A hand grip on a flat bar slides 110 mm along the face of a steel handle leg, and this part, fixed to the leg, keeps the bar from swinging when someone pushes. With the M8 clamp screw's axis as datum, the bar's back has a groove 14.3 mm wide and 3.2 deep with round ends, of which the stretch from 22 mm below to 52 mm above the axis stays over the leg at every height; the screw passes through the part. With the bar fully raised, a 300 N push acts 164 mm above the middle of that stretch. 250 a year; the leg has a 4 mm wall and is painted.

Length is what resists swinging, so the key fills nearly all the groove that is always there: 72 mm overall, from 21 mm below the axis to 51 above. It is 14 mm wide, and the 0.3 mm of play lets the raised grip move by about 1 mm either way.

At 3 mm thick it stays 0.2 mm clear of the groove's floor, so the clamp presses the bar on the leg and not on the key.

Two 7 mm holes at the ends, 58 mm apart, take plug welds. The push loads the worse one with 300 x 164 / 58 + 150, about 1,000 N, or 26 MPa in shear. Dressed flush, the welds do not foul the groove. A 9 mm hole passes the screw. It is laser-cut from S235, round ends included.

The part in build123d (millimetres):

```python
"""Grip key. y runs up the leg, with the clamp screw's axis at y = LEVER_Z; the face at z = 0 lies on the leg."""

import math
from build123d import *

CLEAR = {3: 3.4, 4: 4.5, 5: 5.5, 6: 6.6, 8: 9, 10: 11}  # ISO 273 medium
POST_TOP = 2001
LEVER_Z = 745
GRIP_KEY = (14, 3)
GRIP_KEY_Z = (LEVER_Z - 14, LEVER_Z + 44)
CUT = Mode.SUBTRACT


def pierce(d, spots):
    """Holes right through, along z."""
    with Locations(*[tuple(spot)[:2] for spot in spots]):
        Cylinder(d / 2, 2 * POST_TOP, mode=CUT)


def slot(a, b, width, plane=Plane.XY):
    middle, run = (Vector(a) + Vector(b)) / 2, Vector(b) - Vector(a)
    with BuildSketch(mode=Mode.PRIVATE) as face:
        with Locations(middle):
            SlotCenterToCenter(run.length, width, rotation=math.degrees(math.atan2(run.Y, run.X)))
    return plane * face.sketch


w, t = GRIP_KEY
with BuildPart() as key:
    extrude(slot(*[(0, z) for z in GRIP_KEY_Z], w), t)
    pierce(CLEAR[8], [(0, LEVER_Z)])
    pierce(7, [(0, z) for z in GRIP_KEY_Z])  # for plug welds

result = key.part
```
